The suction hose of a vacuum chamber connects here. The chamber offers a G3/8 thread in a flat face, with a recess 21.2 mm across and 1.5 mm deep for a 17 × 2 mm O-ring; its inner wall lies 11 mm behind that face and a rotor turns 24 mm behind it. The outside of a housing wall lies 8.5 mm in front of the face, with a 29 mm hole through which the piece is fitted and tightened. The hose is soft, 12.7 mm in bore and 25 mm outside, and is held by a clip. Water and ethanol vapour pass through at down to 1 mbar. Quantity: 1,500 a year.

Vapour of water and ethanol flows through, so the port is polypropylene, which both leave alone. It is turned from bar, which gives a clean thread and clean barbs without a mould.

The hexagon is 24 mm across flats and covers the 21.2 mm recess, so tightening squeezes the O-ring by a quarter and the face lands hard. Its corners measure 27.7 mm and pass the 29 mm hole. At 17 mm long it stands 8.5 mm outside the housing, where a spanner can hold it.

A 14.8 mm neck next to the face lets the thread run out, so the hexagon can seat.

The tail has three crests of 14.3 mm, which stretch the hose by about 13%, and a 13.3 mm root between them, where the hose closes in again. The 9 mm bore leaves 2.1 mm of wall at the root. The nose is 13.5 mm long and ends 10.5 mm short of the rotor.

CAD program (CadQuery, mm):

```python
"""Vacuum port."""

import math

import cadquery as cq

PORT_THREAD = 16.66
BARB_ROOT = 13.3
BARB_D = 14.3
BARB_PITCH = 7
BARBS = 3
LINE_BORE = 9
PORT_HEX, PORT_HEX_L, PORT_NOSE, PORT_NECK, PORT_MOUTH = 24, 17, 13.5, (14.8, 2.5), (12, 5)


def hexagon(flats, z0, z1):
    return (
        cq.Workplane("XY")
        .workplane(offset=z0)
        .polygon(6, flats / math.cos(math.pi / 6))
        .extrude(z1 - z0)
    )


def turned(outline):
    """A body of revolution from its corners: (r, z)."""
    return cq.Workplane("XZ").polyline(outline).close().revolve(360, (0, 0), (0, 1))


def barbs(z):
    """Outline of a tail for 12.7 mm hose, from its root at z to its tip."""
    root = BARB_ROOT / 2
    points = [(root, z)]
    for k in range(BARBS):
        start = z + k * BARB_PITCH
        points += [
            (root, start + 2.3),
            (BARB_D / 2, start + 3),
            (BARB_D / 2, start + 3.5),
            (root, start + 1 + BARB_PITCH),
        ]
    return points + [(root - 0.4, z + 3 + BARBS * BARB_PITCH)]


tail = barbs(PORT_HEX_L)
body = turned([
    (0, -PORT_NOSE),
    (PORT_THREAD / 2 - 0.8, -PORT_NOSE),
    (PORT_THREAD / 2, 0.8 - PORT_NOSE),
    (PORT_THREAD / 2, -PORT_NECK[1]),
    (PORT_NECK[0] / 2, -PORT_NECK[1]),
    (PORT_NECK[0] / 2, PORT_HEX_L),
    *tail,
    (0, tail[-1][1]),
])

port = (
    hexagon(PORT_HEX, 0, PORT_HEX_L)
    .union(body)
    .faces("<Z")
    .workplane(origin=(0, 0, 0))
    .cboreHole(LINE_BORE, *PORT_MOUTH)
)

result = port
```
